A small robot's wheel needs a hub that joins it to a gearmotor's nylon shaft without any rotational play. The shaft is 5.4 mm in diameter with two flats 3.7 mm apart over its last 9 mm. Taking the shaft's end as zero, the wheel's flat face lies 3 mm further out. From that face a pilot stands 1.5 mm back toward the shaft, 12 mm in diameter with flats 10 mm apart. Seen from the wheel, these flats are turned 22.5° clockwise from the shaft's, half the pitch of the wheel's eight rollers. A 2.2 mm screw passes through the centre into the shaft. The gearbox's collar ends 10 mm behind the shaft's end, and the wheel's flat face is 46 mm across. Torque reaches 0.08 N m, and a person leaning on the robot puts 42.5 N on the wheel, 8 mm beyond its flat face. Use is indoors; 1,500 are needed a year, from tools that open straight.

Play-free drive on a bought shaft calls for a fit that absorbs tolerance. The socket is moulded 0.2 mm large at its mouth, with 0.6° of draft, and six small ribs without draft stand in it, 0.08 mm tight across the shaft. They crush as the hub is pressed on and grip along the shaft. Polycarbonate is strong enough for that in a thin wall.

The boss is 15 mm across and 8.8 mm long, so it covers nearly all of the flats and stays 1.2 mm clear of the collar. A ring-shaped hollow with four 1.2 mm ribs keeps its walls between 1.3 and 2.4 mm, which limits sink marks.

The leaning load tilts the wheel with 42.5 N x 8 mm = 0.34 N m. A 43 mm disc, 3 mm thick, backs the wheel's face, so the 12 mm pilot doesn't carry that alone. The pilot's recess has 0.1 mm of play for cement. Everything draws along the axis, so two mould plates are enough.

The part in CadQuery (millimetres):

```python
"""Hub disc. Disc and boss are one clear moulding; the shaft's end stops on the socket's floor."""

import math
import cadquery as cq

SHEET = 3  # thickness of the hub's disc
DRAFT, ROOT_R = 1, 0.6  # of the hub: draft and inside corners
ROLLERS = 8
TAPPING_HOLE = 2.5
PILOT_D, PILOT_FLAT, PILOT_H, PILOT_PLAY = 12, 10, 1.5, 0.1  # centres and keys the wheel on its hub
DISC_D, BOSS_D, BOSS_L, HUB_EDGE = 43, 15, 8.8, 0.8
BOSS_CORE, BOSS_RIBS, BOSS_RIB, BOSS_FLOOR = (4.1, 5.9), 4, 1.2, 3.5  # hollow of the boss
SOCKET_PLAY, SOCKET_DRAFT, LEAD = 0.2, 0.6, 0.4  # at the mouth of the hub's socket, and lead-in chamfers
CRUSH_RIB, CRUSH_PITCH, GRIP = 0.8, 2.6, 0.08  # six ribs in the socket, and by how much they are tight on the shaft
SHAFT_D = 5.4
SHAFT_FLAT = 3.7


def lean(height):
    return height * math.tan(math.radians(DRAFT))


def ring_section(inner, outer, mouth, floor):
    """Section of a ring groove that narrows from its mouth to its floor."""
    taper = lean(abs(mouth - floor))
    return (
        cq.Workplane("XZ")
        .polyline([(inner, mouth), (outer, mouth), (outer - taper, floor), (inner + taper, floor)])
        .close()
    )


def two_flats(diameter, flat, z=0):
    r, y = diameter / 2, flat / 2
    x = math.sqrt(r**2 - y**2)
    return (
        cq.Workplane("XY", origin=(0, 0, z))
        .moveTo(-x, -y)
        .lineTo(x, -y)
        .threePointArc((r, 0), (x, y))
        .lineTo(-x, y)
        .threePointArc((-r, 0), (-x, -y))
        .close()
    )


def hub_skin():
    """The hub as its core forms it: z = 0 lies on the wheel, and the boss points to -z."""
    mouth = -SHEET - BOSS_L
    ribs = (
        cq.Workplane("XY", origin=(0, 0, mouth))
        .polarArray(sum(BOSS_CORE) / 2, 0, 360, BOSS_RIBS)
        .rect(4, BOSS_RIB)
        .extrude(BOSS_L, taper=-DRAFT)
    )
    hollow = (
        ring_section(*BOSS_CORE, mouth, -BOSS_FLOOR)
        .revolve(360, (0, 0, 0), (0, 1, 0))
        .faces(">Z")
        .edges()
        .fillet(ROOT_R)
        .cut(ribs)
    )
    skin = (
        cq.Workplane("XZ")
        .polyline([
            (0, 0),
            (DISC_D / 2, 0),
            (DISC_D / 2 - lean(SHEET), -SHEET),
            (BOSS_D / 2, -SHEET),
            (BOSS_D / 2 - lean(BOSS_L), mouth),
            (0, mouth),
        ])
        .close()
        .revolve(360, (0, 0, 0), (0, 1, 0))
        .faces("|Z")
        .faces(">Z[1]")
        .edges()
        .fillet(HUB_EDGE)
    )
    # Socket for the TT gearmotor's shaft: it has draft, and its crush ribs, which have none, grip the shaft from end to end
    socket = two_flats(SHAFT_D + SOCKET_PLAY, SHAFT_FLAT + SOCKET_PLAY, mouth).extrude(BOSS_L, taper=SOCKET_DRAFT)
    skin = skin.cut(socket)
    skin = skin.newObject(skin.faces("<Z").val().innerWires()[0].Edges()).chamfer(LEAD)
    crush_ribs = (
        cq.Workplane("XY", origin=(0, 0, -SHEET))
        .rarray(CRUSH_PITCH, SHAFT_FLAT - GRIP + CRUSH_RIB, 2, 2)
        .rect(CRUSH_RIB, CRUSH_RIB)
        .rarray(SHAFT_D - GRIP + CRUSH_RIB, 1, 2, 1)
        .rect(CRUSH_RIB, CRUSH_RIB)
        .extrude(LEAD - BOSS_L)
    )
    return skin.union(crush_ribs).cut(hollow)


pilot = (
    two_flats(PILOT_D + PILOT_PLAY, PILOT_FLAT + PILOT_PLAY)
    .extrude(-PILOT_H)
    .rotate((0, 0, 0), (0, 0, 1), -180 / ROLLERS)
)
tapping_hole = cq.Workplane("XY").circle(TAPPING_HOLE / 2).extrude(-SHEET - BOSS_L)
hub = hub_skin().cut(pilot).cut(tapping_hole)

result = hub
```
